- Swinging latch in a microwave drawer's door. It holds the door shut and presses a safety switch.
- Datum: its pivot, a 3 mm steel pin; y towards the oven, z up.
- It swings in a slot 4.3 mm wide.
- Spring: 7 mm across, 11 N, pushing towards the oven at z = 18. Its free end stands at y = -2.7 with the door shut.
- Behind the pivot, at y = 1.5, a steel plate has a window 5 mm wide from z -5.5 to 15. Above it, the plate is the latch's rest stop; about 1 mm of play is wanted there.
- Fixed hook: a 4 mm round peg across the slot, at y 26.4, z -5.2 with the door shut.
- The switch's plunger, at y = 33, must be held down to z = -7.5.
- It must catch by itself on closing, draw the door in, and let go when pulled.
- Runs dry. 40,000 a year, two to an oven.

The head has to slide over a peg and turn on a pin without grease, so it is moulded in acetal. It is a flat profile 4 mm thick, parted down its middle, which needs no slides in the mould.

The nose reaches 54 mm from the pivot. Its underside rises at about 21 degrees towards the tip, so a gentle push lifts it over the peg. On the tooth's side towards the pivot, a 45 degree ramp bears on the peg. The spring gives 11 N x 18 mm = 198 N mm; at 22.3 mm from the pivot that is 8.9 N on the ramp, of which 6.3 N draw the door in, less what friction and the switch's plunger take. The same slope lets a firm pull lift the head out again.

The tooth's flat underside, at z = -7.5, holds the switch down. The tail is 3.2 mm thick and stands 1 mm off the plate, and a small peg on it centres the spring. The pin's hole is 3.2 mm.

The part in CadQuery (millimetres):

```python
"""Latch head."""

import math
import cadquery as cq

FRONT = -39
SKIN = 0.8
PLASTIC = 2.5
LATCH_Y = -9
LATCH_T = 4
LATCH_TIP = 54
TOOTH_Y = 33
TOOTH_Z = -7.5
RAMP_Y = 27
RAMP = math.radians(45)
TAIL_H = 22
TAIL_GAP = 1
PIN_D = 3
SPRING_ARM = 18
SPRING_L = 24
SPRING_SEAT = FRONT + SKIN + PLASTIC

tail, seat = PIN_D / 2 - TAIL_GAP, SPRING_SEAT + SPRING_L - LATCH_Y
ramp_foot = RAMP_Y - (3 + TOOTH_Z) / math.tan(RAMP)

profile = [
    (seat, -3),
    (RAMP_Y, -3),
    (ramp_foot, TOOTH_Z),
    (TOOTH_Y + 1.5, TOOTH_Z),
    (LATCH_TIP, 0),
    (LATCH_TIP, 4),
    (tail, 12),
    (tail, TAIL_H),
    (seat, TAIL_H),
]
hub = cq.Workplane("YZ").circle(4.4).extrude(LATCH_T / 2, both=True)
pin_hole = cq.Workplane("YZ").circle(PIN_D / 2 + 0.1).extrude(LATCH_T, both=True)
spring_peg = cq.Workplane(
    obj=cq.Solid.makeCone(1.9, 1.4, 3, cq.Vector(0, seat, SPRING_ARM), cq.Vector(0, -1, 0))
)

head = (
    cq.Workplane("YZ")
    .polyline(profile)
    .close()
    .extrude(LATCH_T / 2, both=True)
    .edges("|X and (not >Z)")
    .fillet(0.8)
    .union(hub)
    .cut(pin_hole)
    .union(spring_peg)
)

result = head
```
